Housing for a robot arm's large joint; it holds gear and motor and carries the next link on its side. 9,000 a year. Datum: the joint axis z (toward the rear) crosses the side port's axis x.

- Gear Ø110, back face at z = −36.5, twelve M4 screws on Ø102 from the front. Behind it a bearing plate, Ø90 × 4.
- Stator Ø85, z = −20 to 5, with coil ends 6 further each way. Rear bearing 37 × 7 from z = 6.5, then 2.2 for a spring. The motor's leads leave to the rear, at 163° from x. On the shaft a clutch, Ø40, turns from z = 18 rearward.
- Encoder bracket, bore Ø71, seated at z = 17 under four M4 posts on Ø96, at 45° to x. Board Ø106 at z = 51; hands must reach its edge. A cap will follow your rear rim.
- Port: link flange Ø109.8, face at x = 63, twelve M4 on Ø99. Wires pass through. An M3 × 4 set screw at x = 65, on the side toward the cap, enters a notch in the flange's edge.
- Front end at z = −64.5; a Ø112 ring slides in to z = −56.5.

Torque 140 N m lasting, 204 peak, and 290 at most when the brake catches a running joint. Coolant mist outside.

At 9,000 a year a T-shaped shell with this much inside is a die casting, in A380, with the seats and threads machined. The bores for gear and motor step down from the front (Ø113, 110.6, 90, 85, 37), so gear, plate, stator and bearing seats can be cut in one clamping and share one axis.

The gear's screws go into a ring 6.5 thick. At 290 N m each takes 290/(0.051 × 12) = 474 N. A 3 mm sleeve holds the stator, and ribs beside it carry the posts.

The rear rim is cut at 14.5°. Over the port it stands at z = 61.6, so the port's ring, 57.5 in radius, stays whole. Opposite it drops to 31.4, which lays the board's edge open.

The port's floor is pocketed between 1.8 mm ribs and screw bosses to keep the casting's walls even, with one 16 mm wide window for wires. A lip 5 high surrounds the link's flange. Behind the gear the outer wall is 2.8 at the rim's high side and thickens inward with the draft. Farther forward the arched relief outside thins it to 2.0 to 2.4 round the gear, and to 1.2 round the sliding ring's recess. That is its weakest spot, so these bores are cast with stock and then turned out.

The model, in build123d:

```python
"""Large housing."""

import functools
import math
from collections import namedtuple
from build123d import *

def two_sizes(**table):
    return [namedtuple("Size", table)(*column) for column in zip(*table.values())]


LARGE, SMALL = two_sizes(
    name=("Large", "Small"),
    r=(58.5, 39), neck=(57.5, 38), blend=(3, 2.5),  # barrel, side port, fillet between them
    front=(-64.5, -46.5), rim=(46.5, 31), top=(80, 62),  # housing's front, middle of its slanted rim, cap's top
    arch=(33, 19), crown=(5, 3), lid=(4, 2.2),  # height of the arched relief, cap's edge radius and top wall
    port=(68, 48.5), floor=(63, 41.5), window=(16, 12),  # side port's end, its floor, width of its wire window
    face=(-77.5, -61), flange_r=(55, 36), flange_t=(6.5, 8.5), slide_r=(56, 36.7),  # output flange, and the ring that slides over its screws
    bolt=(4, 3), bolts=(12, 10), bolt_r=(49.5, 31.5), bolt_length=(14, 14), eye=(8.6, 6.8), twist=(8, 10),  # keyhole coupling
    bolt_washer=((8, 0.8), (6, 0.5)), link_t=(6.5, 8), head_room=(7.5, 5),  # captive washers; flanges of the links, and the spanner's room behind them
    gear_r=(55, 35), spline_r=(42.5, 25), race_r=(45.5, 27), flex_r=(31.5, 18), hat_r=(40, 24),  # strain wave gear, sizes 25 and 14
    gear_out=(-70.5, -55.5), gear_ring=(-60, -43.5), gear_back=(-36.5, -33), cam=(10, 6),  # its faces and its cam's width
    gear_bolt_r=(51, 32), gear_bolts=(12, 8), gear_screw=(30, 16), bulkhead=(6.5, 5.5),
    out_r=(38.5, 22), out_pairs=(8, 4), out_spread=(22.5, 30), out_screw=(12, 8),  # screws from the flange into the gear
    disc_r=(18, 13), tube_d=(15, 10), bundle=(3.6, 2.4), grommet_hole=(8, 6),  # flange of the wire tube, the tube, the bore that grips its four wires
    hub_r=(11.5, 7), pilot_wall=(1.2, 2),  # that flange's hub; the output flange's wall round the gear
    tube_seal=((15, 24, 5), (10, 14, 3)), face_ring=(66, 37), hub_ring=(21, 12),  # lip seal in the cam; bores of the O-rings at the gear's face and on that hub
    carrier_r=(45, 27), carrier_t=(4, 3), seal=((25, 32, 4), (15, 21, 3)),
    bearing=((25, 37, 7), (15, 24, 5)), rear_bearing=(6.5, 3), shaft_bore=(19, 11), rotor_bore=(28, 17),
    tube_bearing=((15, 21, 4), (10, 15, 4)), bearing_flange=(22.5, 16.5),  # flanged bearing at the output encoder
    keyway=((5, 1.5), (3, 0.7)),  # width and depth of the brake's keyways
    stator_r=(42.5, 25), air_gap_r=(26, 15), stack=((-20, 5), (-18, 0)), winding=(6, 4),  # frameless motor
    deck=(18, 12), deck_t=(5, 4), pin_r=(29, 22), ring_r=(20, 13),  # motor's rear wall, brake pin, encoder rings
    cup_r=(35.5, 24.5), washer_r=(20, 12), tooth=((10, 4), (6, 3)),  # inside of the encoder carrier; slip clutch; brake plate's teeth at root and tip
    post_r=(48, 30.5), posts=((45, 135, 225, 315), (60, 180, 300)), lower_post=(30, 28), upper_post=(20, 12),
    board=(51, 42), board_r=(53, 34.3), grommet_r=(43, 27.5), motor_way=(163, 140), brake_way=(22, 40),
    rated=(140, 14), peak=(204, 36), speed=(220, 230),  # the gears' limits for mean and repeated peak torque, N m; degrees a second
    wave=((0.5, 4.1, 215), (0.25, 3.4, 80)),  # the bearings' wave spring: strip, free height, N as fitted
    disc=((0.8, 2, 1.2, 585), (0.4, 1, 0.6, 100)),  # the clutch's disc spring: sheet, free and fitted height, N as fitted
    circlip=((22.9, 1.2), (13.4, 1)),  # DIN 471 groove and ring
)
SLANT = 14.5  # of the housings' rear rim
FRONT_RIM, RELIEF = 2.5, (0.7, 1.4)  # plain band before the arched relief; the relief's depth there and under the arch
RIM_WALL, SLEEVE, RIB, BOSS_R = 2.8, 3, 1.8, 3.8
DRAFT = 1.5
LEAD_IN = 0.5
FIT = 0.04
LOCATOR = 3
LOCATOR_BELOW = 3
SLIDE_GAP = 0.5
PARKING = 8
WAVE_ROOM = 2.2
PILOT, LEAD_SLOT, CLUTCH_RELIEF = 1, 8, 0.8  # step that centres the encoder carrier; slot for the motor's leads; air under the turning clutch
PITCH = {2: 0.4, 2.5: 0.45, 3: 0.5, 4: 0.7, 6: 1, 8: 0.75, 10: 1}  # M8 and M10 are the fine threads of the tool socket and the solenoids
UP, DOWN = (Align.CENTER, Align.CENTER, Align.MIN), (Align.CENTER, Align.CENTER, Align.MAX)
FLIP = Rot(180, 0, 0)


def tan(angle):
    return math.tan(math.radians(angle))


def polar(r, angle, z=0):
    return r * math.cos(math.radians(angle)), r * math.sin(math.radians(angle)), z


def spaced(count, first=0):
    return [first + 360 * k / count for k in range(count)]


def ring_of(r, angles, z=0):
    return [Pos(*polar(r, angle, z)) for angle in angles]


def flipped(places):
    return [place * FLIP for place in places]


def frame(origin, x, z):
    return Plane(origin, x_dir=x, z_dir=z).location


def chamfered(corners):
    """(r, z) corners of a turned section; a third number chamfers that corner."""
    points = []
    for before, corner, after in zip(corners[-1:] + corners, corners, corners[1:] + corners[:1]):
        here = Vector(corner[:2])
        ends = [here + (Vector(other[:2]) - here).normalized() * corner[2] for other in (before, after)] if len(corner) > 2 else [here]
        points += [(end.X, end.Y) for end in ends]
    return points


def section(corners):
    with BuildSketch(Plane.XZ) as sketch:
        with BuildLine():
            Polyline(chamfered(corners), close=True)
        make_face()
    return sketch.sketch


def annulus(inner, outer, z0, z1):
    return [(inner, z0), (outer, z0), (outer, z1), (inner, z1)]


def curved_edges(builder):
    """Where curved faces run into each other."""
    return [edge for edge in builder.edges() if edge.geom_type not in (GeomType.CIRCLE, GeomType.LINE)]


def drilled_depth(d, depth):
    return depth + 1.6 * PITCH[d]


@functools.cache
def tapped_room(d, depth):
    core, bottom = (d - PITCH[d]) / 2, drilled_depth(d, depth)
    with BuildPart() as room:
        revolve(section([(0, 0), (d / 2, 0), (d / 2, -depth), (core, -depth), (core, -bottom), (0, -bottom - core * tan(20))]))
    return room.part


def tap(places, d, depth):
    add([place * tapped_room(d, depth) for place in places], mode=Mode.SUBTRACT)


def drill(places, d, depth):
    with Locations(*places):
        Cylinder(d / 2, depth, align=DOWN, mode=Mode.SUBTRACT)


def bolt_angles(s):
    return spaced(s.bolts, 180 / s.bolts)


def lip(s):
    return s.port - s.floor


def bolt_depth(s):
    return s.bolt_length - s.flange_t + 1.5 * PITCH[s.bolt]


def locator_place(s):
    """The screw is only a key: it stops flush, 0.8 short of the notch's end."""
    return frame((s.neck, 0, lip(s) - LOCATOR_BELOW), (0, 0, 1), (1, 0, 0))


def coupling_seat(s, place):
    """The female half of a coupling, in its own axes (z out of the port, x toward the cap): a lip round a floor at z = 0, a ring of threads, and the locating screw toward +x."""
    r, height = s.flange_r, lip(s)
    with BuildPart(mode=Mode.PRIVATE) as recess:
        revolve(section([(0, 0), (r, 0), (r, height - LEAD_IN), (r + LEAD_IN, height), (0, height)]))
    add(place * recess.part, mode=Mode.SUBTRACT)
    tap([place * spot for spot in ring_of(s.bolt_r, bolt_angles(s))], s.bolt, bolt_depth(s))
    drill([place * locator_place(s) * Pos(0, 0, 1)], LOCATOR, s.neck - r + 1.5)


def rim_plane(s, above=0):
    return Plane(Pos(0, 0, s.rim) * Rot(0, -SLANT, 0)).offset(above)


def port_seat(s):
    return frame((s.floor, 0, 0), (0, 0, 1), (1, 0, 0))


def brim_r(s):
    return s.post_r + s.bolt + 1


@functools.cache
def housing_skin(s):
    with BuildPart() as relief:
        start, end = s.front + FRONT_RIM, s.front + s.arch + 2
        revolve(section(annulus(s.r - RELIEF[1], s.r + 1, s.front - 1, end)))
        with BuildSketch(Plane.XZ):
            with BuildLine():  # long toward the back, steep toward the port
                crest = (0.05 * s.r, s.front + s.arch)
                back = TangentArc(crest, (-s.r - 2, start + 2), tangent=(-1, 0))
                fore = TangentArc(crest, (s.r - 5, s.front), tangent=(1, 0))
                Polyline(fore @ 1, (-s.r - 2, s.front), back @ 1)
            make_face()
        extrude(amount=s.r + 2, both=True, mode=Mode.INTERSECT)
        chamfer([edge for edge in curved_edges(relief) if math.hypot((edge @ 0.5).X, (edge @ 0.5).Y) < s.r], 1.8)
        revolve(section([(s.r + 0.5, start - 0.5), (s.r + 0.5, end), (s.r - RELIEF[1], end), (s.r - RELIEF[0], start + RELIEF[0])]), mode=Mode.INTERSECT)
    with BuildPart() as skin:
        with Locations((0, 0, s.front)):
            Cylinder(s.r, s.top - s.front, align=UP, rotation=(0, 0, 180))
        with Locations(frame((0, 0, 0), (0, 0, 1), (1, 0, 0))):
            Cylinder(s.neck, s.port, align=UP)
        fillet(curved_edges(skin), s.blend)
        split(bisect_by=rim_plane(s), keep=Keep.BOTTOM)
        add(relief.part, mode=Mode.SUBTRACT)
    return skin.part


def motor_room_profile(s):
    """From the front: recess for the sliding ring, gear, bearing carrier, stator, its winding, rear bearing."""
    park, gear, seat = s.slide_r + SLIDE_GAP, s.gear_r + 0.3, s.bearing[1] / 2
    step, wall, shoulder = s.gear_back + s.carrier_t, s.deck - s.deck_t, s.rear_bearing + s.bearing[2] + WAVE_ROOM
    return [(0, s.front), (park, s.front), (park, s.front + PARKING), (gear, s.front + PARKING, LEAD_IN), (gear, s.gear_back),
            (s.carrier_r, s.gear_back, LEAD_IN), (s.carrier_r, step), (s.stator_r, step, LEAD_IN), (s.stator_r, s.stack[1]),
            (s.stator_r - 1, s.stack[1]), (s.stator_r - 1.5, wall, 1), (seat + 3.5, wall, 1), (seat + 3, s.rear_bearing),
            (seat, s.rear_bearing, LEAD_IN), (seat, shoulder), (seat - 2.5, shoulder), (seat - 2.5, s.deck), (0, s.deck)]


def rib_sections(r, angles, top, bottom, width, draft):
    """The inner ends of radial ribs, which thicken downward."""
    root = width / 2 + (top - bottom) * tan(draft)
    with BuildSketch(Plane.YZ.offset(r)) as rib:
        Polygon((-root, bottom), (root, bottom), (width / 2, top), (-width / 2, top), align=None)
    return [rib.sketch.face().rotate(Axis.Z, angle) for angle in angles]


@functools.cache
def rear_room(s):
    """Behind and round the motor's sleeve, less the ribs under the posts."""
    low, high = s.gear_back + s.bulkhead, s.rim + s.r * tan(SLANT) + 1
    mouth, sleeve = s.r - RIM_WALL, s.stator_r + SLEEVE
    with BuildPart() as room:
        revolve(section([(0, s.deck), (sleeve, s.deck), (sleeve + (s.deck - low) * tan(DRAFT), low, 0.8),
                         (mouth - (high - low) * tan(1.1), low, 0.6), (mouth, high), (0, high)]))
        extrude(rib_sections(sleeve - 2, s.posts, s.deck, low, s.bolt + 3, 1), 14, mode=Mode.SUBTRACT)
    return room.part


@functools.cache
def port_room(s, stock=0):
    """The pockets of the port's floor, between spokes, two rings and the screw bosses."""
    depth, mouth = s.floor - 8, s.flange_r - 1.5
    spread = depth * tan(DRAFT)
    with BuildPart() as wheel:
        Cone(mouth - spread, mouth, depth, align=DOWN)
        for r in (s.window / 2 + 2, 0.62 * s.bolt_r):
            revolve(section([(r - RIB / 2, 0), (r + RIB / 2, 0), (r + RIB / 2 + spread, -depth), (r - RIB / 2 - spread, -depth)]), mode=Mode.SUBTRACT)
        extrude(rib_sections(s.window / 2 + 2, bolt_angles(s), 0, -depth, RIB, DRAFT), s.bolt_r - s.window / 2, mode=Mode.SUBTRACT)
        with Locations(*ring_of(s.bolt_r - s.bolt / 2 - 1.5 + BOSS_R, bolt_angles(s))):
            Cone(BOSS_R + spread, BOSS_R, depth, align=DOWN, mode=Mode.SUBTRACT)
        if s is LARGE:  # webs from the bosses to the wall
            extrude(rib_sections(s.bolt_r, bolt_angles(s), 0, -depth, 2 * BOSS_R - 1.5, DRAFT), 6, mode=Mode.SUBTRACT)
        if stock:
            extrude(wheel.faces().group_by(Axis.Z)[-1], stock)
    with BuildPart() as room:
        add(port_seat(s) * wheel.part)
        Cylinder(s.r, 2 * s.r, rotation=(0, 0, 180), mode=Mode.SUBTRACT)
    return room.part


def wire_window(s):
    """In the port's floor, from its middle toward the cap."""
    with BuildSketch() as sketch:
        with Locations((0.3 * s.bolt_r, 0)):
            SlotCenterToCenter(0.6 * s.bolt_r, s.window)
    return sketch.sketch


def through_threads(s):
    """The port screws whose threads run out into the housing: the two nearest the cap, and in the large one the two nearest the gear."""
    ends = (0, 180) if s is LARGE else (0,)
    return [port_seat(s) * place for place in ring_of(s.bolt_r, [end + side * bolt_angles(s)[0] for end in ends for side in (-1, 1)])]


def window_depth(s):
    return s.floor - s.r + 6


def lead_slot(s, inner, outer):
    with BuildSketch() as sketch:
        SlotArc(Edge.make_line(polar(inner, s.motor_way), polar(outer, s.motor_way)), LEAD_SLOT)
    return sketch.sketch


s = LARGE

with BuildPart() as housing:
    add(housing_skin(s))
    add([rear_room(s), port_room(s)], mode=Mode.SUBTRACT)
    revolve(section(motor_room_profile(s)), mode=Mode.SUBTRACT)
    revolve(section(annulus(s.cup_r - FIT / 2, brim_r(s) + 0.3, s.deck - PILOT, s.deck)), mode=Mode.SUBTRACT)
    drill([Pos(0, 0, s.deck)], 2 * s.washer_r + 2, CLUTCH_RELIEF)
    extrude(Pos(0, 0, s.deck) * lead_slot(s, s.stator_r - 2, s.stator_r + 4), s.deck - s.stack[1] - 2, dir=(0, 0, -1), mode=Mode.SUBTRACT)
    coupling_seat(s, port_seat(s))
    drill(through_threads(s), s.bolt, bolt_depth(s) + 3)
    extrude(port_seat(s) * wire_window(s), -window_depth(s), mode=Mode.SUBTRACT)
    tap(flipped(ring_of(s.gear_bolt_r, spaced(s.gear_bolts), s.gear_back)), s.bolt, s.bulkhead + 2)
    tap(ring_of(s.post_r, s.posts, s.deck - PILOT), s.bolt, 7)

result = housing.part
```
